Robot arms pick round workpieces, 62 mm across and under 0.2 kg, from a plate that must hold three of them in known places. Measured from the plate's middle, it rests on four posts of 14 mm diameter at x = ±149 and y = ±49 mm, with M6 screws or studs through it. Some plates are clamped between two posts; there the upper post's stud is 15.5 mm long and must still enter the lower post by at least 7 mm. The arms don't pick from these plates, only from those that are held by screws and have no posts above them. The gripper may come in any direction, and its open fingers reach 68 mm from the workpiece's axis. Workpieces should lie within 0.5 mm of their taught places. A hand may lean on the plate with 100 N. The yearly need is 200.

Since the fingers reach 68 mm out and the next workpiece begins 31 mm before its own axis, the pitch must exceed 99 mm. I take 110 mm, which puts three nests in a row on a plate of 326 × 126 mm. On a clamped plate the upper posts begin 49.6 mm from the outer nests' axes, within the fingers' reach, so no arm may be taught to pick there.

Each nest is a round recess 62.6 mm wide and 3 mm deep. The workpiece can shift 0.3 mm from the middle, and enough of it stands free for the fingers. The row lies 8 mm off the plate's centre line.

The plate is 8 mm aluminium. That leaves 7.5 mm of the upper post's stud for the thread below. Even if it were only 5 mm thick all over, as it is under the nests, 100 N in the middle of the 298 mm span would give about 14 MPa.

The outline is laser cut, the four 6.6 mm holes are drilled and the nests are milled. Moulded trays would need a tool that 200 a year don't justify. Then the plate is deburred and painted.

CAD program (build123d, mm):

```python
"""Tray."""

import math
from typing import NamedTuple
from build123d import *

CLEARANCE = {3: 3.4, 4: 4.5, 5: 5.5, 6: 6.6, 8: 9}
CAP_HEAD = {3: 5.5, 4: 7, 5: 8.5, 6: 10, 8: 13}  # ISO 4762
SUNK_HEAD = 2.24  # ISO 10642: head across, in thread diameters
SUNK = 0.3  # countersunk heads lie so far under their face
PLATE = 8  # the tray's thickness
WORK_D = 62
NEST_DEPTH = 3
NEST_D = WORK_D + 0.6
POST_INSET = 14
TRAY = (326, 126)
TRAY_PITCH = 110


class Bore(NamedTuple):
    """A hole that starts at place and runs along its -z."""

    place: Location
    d: float
    depth: float
    kind: str = "drill"  # drill, ream or tap
    blind: bool = False
    pitch: float = 0
    sink: float = 0  # a countersink's diameter
    counter: tuple = ()  # a counterbore's diameter and depth

    @property
    def drill(self):
        return {"drill": self.d, "ream": round(self.d - 0.2, 1), "tap": round(self.d - self.pitch + 0.01, 1)}[self.kind]

    @property
    def drilled_depth(self):
        return self.depth + self.blind * {"drill": 0, "ream": 1, "tap": 2.5 * self.pitch}[self.kind]


def clear(places, screw, depth, sunk=False, counter=0):
    """Clearance holes: plain, countersunk, or counterbored for a cap head."""
    return [Bore(p, CLEARANCE[screw], depth, sink=sunk * (SUNK_HEAD * screw + 2 * SUNK), counter=(CAP_HEAD[screw] + 0.5, counter) if counter else ()) for p in places]


def broken(points):
    """The corners of an outline; a third number breaks that corner with a chamfer."""
    corners = []
    for before, (a, b, *cut), after in zip(points[-1:] + points[:-1], points, points[1:] + points[:1]):
        for u, v, *_ in (before, after) if cut else ():
            share = cut[0] / math.hypot(u - a, v - b)
            corners.append((a + (u - a) * share, b + (v - b) * share))
        corners += [] if cut else [(a, b)]
    return corners


def half_section(points):
    """The face that is revolved about z, from (radius, z) corners."""
    return Face(Wire.make_polygon([(r, 0, z) for r, z in broken(list(points))]))


def drill(holes):
    """Cuts the holes out of the piece that is being built."""
    tools = []
    for h in holes:
        air = 1 if h.sink else 0.3
        wall = [(h.d / 2, air)]
        if h.sink:
            wall = [(h.sink / 2 + air, air), (h.d / 2, (h.d - h.sink) / 2)]
        if h.counter:
            wall = [(h.counter[0] / 2, air), (h.counter[0] / 2, -h.counter[1]), (h.d / 2, -h.counter[1])]
        wall.append((h.d / 2, -h.depth))
        if h.drilled_depth > h.depth:
            wall += [(h.drill / 2, -h.depth), (h.drill / 2, -h.drilled_depth)]
        point = 0.3 * h.drill * h.blind
        tools.append(h.place * Solid.revolve(half_section([(0, air), *wall, (0, -h.drilled_depth - point)]), 360, Axis.Z))
    add(tools, mode=Mode.SUBTRACT)


def disc(d, z0, z1, at=Location(), mode=Mode.ADD):
    with Locations(at * Pos(0, 0, (z0 + z1) / 2)):
        Cylinder(d / 2, abs(z1 - z0), mode=mode)


def on_top(points, z):
    return [Pos(x, y, z) for x, y in points]


def corners(across_x, across_y):
    return [(i * across_x / 2, j * across_y / 2) for i in (-1, 1) for j in (-1, 1)]


def plate(length, width, thick=PLATE, radius=3):
    """Adds a plate with round corners that stands on z = 0."""
    with BuildSketch() as outline:
        RectangleRounded(length, width, radius)
    extrude(outline.sketch, thick)


def add_nests(points, top):
    for x, y in points:
        disc(NEST_D, top - NEST_DEPTH, top, Pos(x, y), Mode.SUBTRACT)


def post_points(size, x=0, y=0):
    return [(x + u, y + v) for u, v in corners(size[0] - 2 * POST_INSET, size[1] - 2 * POST_INSET)]


TRAY_POSTS = post_points(TRAY)
TRAY_NESTS = [(k * TRAY_PITCH, 8) for k in (-1, 0, 1)]


def tray_holes():
    return clear(on_top(TRAY_POSTS, PLATE), 6, PLATE)


with BuildPart() as tray:
    plate(*TRAY)
    add_nests(TRAY_NESTS, PLATE)
    drill(tray_holes())

result = tray.part
```
